Each pole of a 63 A, 50 kA breaker needs a stationary conductor that takes current from the trip coil to a 5 × 5 × 1 mm contact tip, withstands 9 N of contact force and leads the arc into a stack of steel plates. With heights from the plane where the tips meet and depths forward from the chamber floor, the tip is centred 16 mm deep and, seen from the front, 2 mm to the right of the chamber's middle, the coil's 3.2 mm leg lies on a plane at 25.5 mm at a height of 16.7 mm, and the yoke's 1.5 mm leg stands on that plane at 13.3 mm. The moving arm runs forward from its tip; the plates fill heights 11 to 25 mm and depths 1.9 to 19.7 mm, with notches 10 mm wide in line with the tip, and grooves 2.8 mm wide and 22.4 mm across, centred in the chamber and starting at a height of 12.7 mm, have their floor at 23.5 mm; 300,000 a year.

The strip runs backward over the tip while the arm carries the current forward. These opposed currents form a loop whose field drives the arc outward, toward the back of the chamber.

There the strip turns round and climbs as a horn through the plates' notches. It is 8 mm wide, which leaves 1 mm at each side of a notch. It then runs in front of the stack, 1 mm from the last plate, up to the plates' far edge at 25 mm, so the arc has a root along their whole length.

Copper carries the current with little heat: 8 × 2 = 16 mm², or 63 / 16 = 3.9 A/mm². One blank, stamped and bent with 1.6 mm inside radii, needs no joint between contact and horn.

Wings 22 mm across and 2.8 mm high sit in the grooves and take the contact force into the chamber's walls. They also give the yoke's leg a full footing. The strip ends at 18.3 mm, level with the upper edge of the coil's leg.

The model, in build123d:

```python
"""Fixed contact.

x runs to the right from the chamber's middle, y up from the plane where the tips meet,
z forward from 8.5 mm behind the chamber floor.
"""

from build123d import *

SIDE = Plane.ZY
STRAP_T = 2
STRAP_R = 1.6
STRAP_Z = 33
STRAP_BACK, STRAP_FACE = STRAP_Z - STRAP_T / 2, STRAP_Z + STRAP_T / 2
ARM_X = 2
CONTACT_W = 8
PLATE_W = 19
PLATE_Y = (11, 25)
CHEEK_T = 1.5
WING_W = PLATE_W + 2 * CHEEK_T
CONTACT_WING = (12.7, 15.5)
CONTACT_PATH = [(STRAP_Z, 18.3), (STRAP_Z, 11), (28, 2), (13.5, 2), (30.2, 13.7), (30.2, PLATE_Y[1])]


def span(size, middle=0):
    return middle - size / 2, middle + size / 2


def oblong(a, b, *radius):
    return [(a[0], b[0], *radius), (a[1], b[0], *radius), (a[1], b[1], *radius), (a[0], b[1], *radius)]


def side(x):
    return SIDE.offset(-x)


def outline(plane, points):
    with BuildSketch(plane) as sketch:
        Polygon(*[tuple(p)[:2] for p in points], align=None)
        for a, b, radius in (p for p in points if len(p) == 3):
            fillet(sketch.vertices().sort_by_distance((a, b, 0))[0], radius)
    return sketch.sketch


def prism(points, x, mode=Mode.ADD):
    """A side profile from x[0] to x[1]."""
    extrude(outline(side(min(x)), points), abs(x[1] - x[0]), dir=(1, 0, 0), mode=mode)


def slab(x, y, z, mode=Mode.ADD):
    prism(oblong(z, y), x, mode)


def strip(plane, path, thickness, radius, width):
    """Strip bent along a centre line, half its width to each side of the plane."""
    with BuildSketch(plane) as section:
        with BuildLine():
            FilletPolyline(*path, radius=radius + thickness / 2)
        trace(line_width=thickness)
    extrude(section.sketch, width / 2, both=True)


with BuildPart() as contact:
    strip(side(ARM_X), CONTACT_PATH, STRAP_T, STRAP_R, CONTACT_W)
    slab(span(WING_W), CONTACT_WING, (STRAP_BACK, STRAP_FACE))

result = contact.part
```
